The shaft of a 100 W servo motor carries the magnets, a brake hub and an encoder disc, and drives the machine. Its datum is the mounting face. In front, 8 h6 runs out 25 mm with a 3 x 3 x 14 key ending 2 mm from the tip; the loads are 78 N radial at 20 mm, 54 N thrust either way and 0.96 N m. Behind the face come:
- a bearing of bore 8 from 0 to 7 mm, held from the front by a snap ring of 0.8 mm wire;
- magnets of bore 13.5 from 14.8 to 49.8, with a spacer comb of bore 12 at each end that must line up with the key;
- a brake hub of bore 10 from 58.5 to 63.5;
- a second bearing of bore 8 from 94 to 100;
- a disc hub of bore 5 from 104.5 to 112.5, clocked by a 2 mm pin at 108.5 and held by a washer and M4 nut.

Yearly need: 20,000.

Pieces must go on from both ends, so the diameters fall both ways from the 13.5 mm core under the magnets. Core and shaft are one piece of C45: the steel carries the magnets' flux, and there is no pressed joint to slip. It is turned from bar, and its seats are ground between the centre holes.

Each bearing and hub seat ends at a shoulder that sets its piece's place. The bearing seats are 8.004 mm for a light press, and the brake hub's is 10.02.

The weakest loaded section is the snap ring groove, 7.2 mm across and 0.3 mm in front of the face. There 78 N gives 78 x 19.7 / 36.6 = 42 MPa in bending, and 0.96 N m gives 960 / 73.3 = 13 MPa in shear: together 48 MPa. The notch about doubles this as the shaft turns, which is still low for this steel, good for some 250 MPa in reversed bending.

Flats 0.6 mm deep on the two 12 mm collars clock the combs. Flats, keyway and pin hole are all cut from the same side, so one milling set-up fixes the angle between magnets and disc.

The part in CadQuery (millimetres):

```python
"""Shaft. z = 0 is its rear end and z runs towards the tip; the mounting face lies at z = 117.3.
The Z_ constants count from the motor's rear face, 17.7 further back."""

import cadquery as cq

COVER_L, HOUSING_L, FRAME_L, FLANGE_L = 33, 40, 53, 9
Z_HOUSING = COVER_L
Z_FRAME = Z_HOUSING + HOUSING_L
Z_FLANGE = Z_FRAME + FRAME_L
Z_FACE = Z_FLANGE + FLANGE_L
SPIGOT_L = 1.5
LEAD_IN = 0.3
DOWEL_D = 2
FRONT_BEARING = (8, 22, 7, 12.5)  # 608: bore, outside, width, inner ring
Z_FRONT_BEARING = Z_FACE - FRONT_BEARING[2]
SNAP_WIRE = 0.8
SNAP_GROOVE_R = 0.5
Z_SNAP = Z_FACE + 0.3
SHEETS = 100
SHEET_T = 0.35
Z_STACK = 85.2
STACK_L = SHEETS * SHEET_T
SHAFT_D, SHAFT_OUT, KEY_W, KEY_L, KEY_DEPTH, KEY_END = 8, 25, 3, 14, 1.8, 2
Z_TIP = Z_FACE + SHAFT_OUT
Z_KEY = Z_TIP - KEY_END - KEY_L / 2
PRESS, KEYWAY_W = 0.02, KEY_W - 0.02  # keyway P9
JOURNAL_D = SHAFT_D + 0.004  # bearing seats: the middle of k5
COLLAR_D, HUB_BORE, TAIL_D, TAIL_THREAD = 12, 10, 5, 4  # the brake hub's seat is knurled; the knurl is not drawn
COLLAR_FLAT = 5.4  # in line with the keyway and the code disc's pin
CORE_D = 13.5
YOKE_SEAT = 8.2
WAVE_SEAT = 1
REAR_BEARING = (8, 19, 6, 11.5)  # 698
WAVE_H = 1
Z_REAR_BEARING = Z_HOUSING + WAVE_SEAT + WAVE_H
YOKE_L = 27.1
AIR_GAP = 0.12
ARMATURE_T = 2.4
HUB_L = 5
Z_YOKE = Z_HOUSING + YOKE_SEAT
Z_POLES = Z_YOKE + YOKE_L
Z_DISC = Z_POLES + AIR_GAP + ARMATURE_T
Z_HUB = Z_DISC + 0.7  # tolerances and end play take 0.45 of this at most
Z_ENCODER = Z_HOUSING - SPIGOT_L
PAD_H = 4
SUB_BOARD_T = 0.8
DETECTOR_H = 0.9
CODE_GAP = 0.8
CODE_T = 1
CODE_HUB_FOOT = 1
CODE_HUB_T = 1.5
H_PIN = 5
H_CODE = PAD_H + SUB_BOARD_T + DETECTOR_H + CODE_GAP
H_WASHER = H_CODE + CODE_T + CODE_HUB_T
TAIL_END = 13.8
Z_TAIL = Z_ENCODER - TAIL_END


def turned(points):
    """A solid of revolution about z from its (diameter, z) corners."""
    return (
        cq.Workplane("XZ")
        .polyline([(d / 2, z) for d, z in points])
        .close()
        .revolve(360, (0, 0), (0, 1))
    )


Z_HUB_SEAT, Z_THREAD = Z_ENCODER - CODE_HUB_FOOT, Z_ENCODER - H_WASHER + 0.4
TAIL_PLAY, THREAD_RELIEF = 0.02, (3, 1.1)
SNAP_GROOVE_D = SHAFT_D - SNAP_WIRE  # it is also the wheel's run-out between the bearing seat and the output end
COLLARS = [(Z_HUB + HUB_L, Z_STACK), (Z_STACK + STACK_L, Z_FRONT_BEARING)]
SHAFT_STEPS = [  # diameter, and the height at which it ends
    (TAIL_THREAD, Z_THREAD), (TAIL_D - TAIL_PLAY, Z_HUB_SEAT), (SHAFT_D - 0.2, Z_REAR_BEARING - 0.5), (JOURNAL_D, Z_REAR_BEARING + REAR_BEARING[2]),
    (HUB_BORE - 0.2, Z_HUB - 0.5), (HUB_BORE + PRESS, Z_HUB + HUB_L), (COLLAR_D, Z_STACK), (CORE_D, Z_STACK + STACK_L),
    (COLLAR_D, Z_FRONT_BEARING), (JOURNAL_D, Z_SNAP), (SHAFT_D, Z_TIP)]
CENTRE_D = 1.6  # centre holes for grinding


def shaft_section():
    """(diameter, z) from the rear end to the tip; the rear bearing's and the brake hub's seats begin with a lead-in."""
    points = [(TAIL_THREAD - 1, Z_TAIL), (TAIL_THREAD, Z_TAIL + 0.5)]
    for (d, z), (following, _) in zip(SHAFT_STEPS, SHAFT_STEPS[1:]):
        if following - d > 1.5:
            points += [(d, z), (following - 2 * LEAD_IN, z), (following, z + LEAD_IN)]
        elif 0 < following - d < 0.5:
            points += [(d, z - 0.4), (following, z)]
        else:
            points += [(d, z), (following, z)]
    points += [(SHAFT_D, Z_TIP - 0.5), (SHAFT_D - 1, Z_TIP)]
    return [(d, z - Z_TAIL) for d, z in points]


length = Z_TIP - Z_TAIL
shaft = turned([(0, CENTRE_D * 0.87), (CENTRE_D, 0), *shaft_section(), (CENTRE_D, length), (0, length - CENTRE_D * 0.87)])

thread_relief = (
    cq.Workplane("XY", origin=(0, 0, Z_THREAD - Z_TAIL))
    .circle(TAIL_D)
    .circle(THREAD_RELIEF[0] / 2)
    .extrude(-THREAD_RELIEF[1])
)
snap_groove = (
    cq.Workplane("XZ")
    .moveTo(SNAP_GROOVE_D / 2 + SNAP_GROOVE_R, Z_SNAP - Z_TAIL)
    .circle(SNAP_GROOVE_R)
    .revolve(360, (0, 0), (0, 1))
)
shaft = shaft.cut(thread_relief).cut(snap_groove)

for start, end in COLLARS:
    flat = (
        cq.Workplane("XY", origin=(0, -COLLAR_FLAT - COLLAR_D / 2, start - Z_TAIL))
        .rect(COLLAR_D, COLLAR_D)
        .extrude(end - start)
    )
    shaft = shaft.cut(flat)

pin_hole = (
    cq.Workplane("XZ", origin=(0, 0, Z_ENCODER - H_PIN - Z_TAIL))
    .circle(DOWEL_D / 2)
    .extrude(TAIL_D, both=True)
)
keyway = (
    cq.Workplane("XZ", origin=(0, -(SHAFT_D / 2 - KEY_DEPTH), Z_KEY - Z_TAIL))
    .slot2D(KEY_L, KEYWAY_W, 90)
    .extrude(KEY_W)
)
shaft = shaft.cut(pin_hole).cut(keyway)

result = shaft
```
